An adjustable vacuum capacitor needs the closed end that serves as its live terminal, where a band clamp of 50.8 mm bore and 12 mm width holds it and feeds in 40 A rms at 13.56 MHz. Measured from the terminal's outer face, a copper skirt continues the vessel with a 1 mm thick shoulder, whose inner face lies at 20.5 mm, has a 58 mm hole and is flat out to 75.5 mm diameter; outside 35 mm diameter an electrode plate begins at 22 mm, and its 17.5 mm stem stands on the inside of the end and passes through it with a 7.95 mm spigot. The part helps to keep a vacuum for life against air at 1 bar and −10 to 75 °C, is baked once at 250 °C, and 1,000 are needed a year.

This end must hold a vacuum and carry radio-frequency current on its surface, so I spin it from 1.5 mm oxygen-free copper and braze it to skirt and stem. The outside is silvered as the clamp's contact face. Between a 4.5 mm corner and a 3 mm foot radius, the 50.8 mm wall stays straight for 12.5 mm, enough for the 12 mm clamp.

Air on the flat end gives about 0.75 × 0.1013 × 23.9² / 1.5² = 19 MPa, against about 60 for soft copper.

The flange lies inside the skirt's shoulder and adds 1 mm to its 1 mm, which stiffens it against the air. At 75 mm diameter it ends just before the skirt's corner radius, and it stays 0.5 mm short of the electrode plate. A turned step, 57.95 mm across and 0.5 mm high, centres the cap in the skirt's hole. An 8 mm hole leaves the stem's spigot 0.025 mm a side for the braze.

The part in OpenSCAD (millimetres):

```openscad
// End cap.

$fn = 96;

FIT = 0.05;  // comes off the shaft in braze joints and sliding fits
// takes a 2 inch band clamp
CAP_D = 50.8;
CAP_WALL = 1.5;
CAP_R = 4.5;
CAP_FOOT_R = 3;
// the flange doubles the skirt's shoulder against the air, and a step centres it
CAP_FLANGE_D = 75;
CAP_PILOT_L = 0.5;
NUB_D = 8;
SEAL_WALL = 1;
SKIRT_Z = 19.5;
SKIRT_HOLE = 58;
CAP_FLANGE_Z = SKIRT_Z + SEAL_WALL - CAP_PILOT_L;

function unit(v) = v / norm(v);
function point(corner) = [corner[0] / 2, corner[1]];

// The arc that rounds the square corner p between its neighbours a and b.
function fillet(a, p, b, r) =
    let (u = unit(a - p), v = unit(b - p), steps = $fn / 4)
    [for (i = [0 : steps])
        let (t = 90 * i / steps)
        p + r * (u + v - v * cos(t) - u * sin(t))];

// The profile of a round piece, from corners [diameter, z] or [diameter, z, fillet radius].
module half_section(corners) {
    n = len(corners);
    polygon([for (i = [0 : n - 1])
        let (c = corners[i], p = point(c))
        each len(c) > 2
            ? fillet(point(corners[(i + n - 1) % n]), p, point(corners[(i + 1) % n]), c[2])
            : [p]]);
}

seat = CAP_FLANGE_Z + CAP_PILOT_L;
top = CAP_FLANGE_Z + CAP_WALL;
bore = CAP_D - 2 * CAP_WALL;

rotate_extrude()
    half_section([
        [NUB_D, 0],
        [CAP_D, 0, CAP_R],
        [CAP_D, CAP_FLANGE_Z, CAP_FOOT_R],
        [SKIRT_HOLE - FIT, CAP_FLANGE_Z],
        [SKIRT_HOLE - FIT, seat],
        [CAP_FLANGE_D, seat],
        [CAP_FLANGE_D, top],
        [bore, top, CAP_FOOT_R + CAP_WALL],
        [bore, CAP_WALL, CAP_R - CAP_WALL],
        [NUB_D, CAP_WALL]
    ]);
```
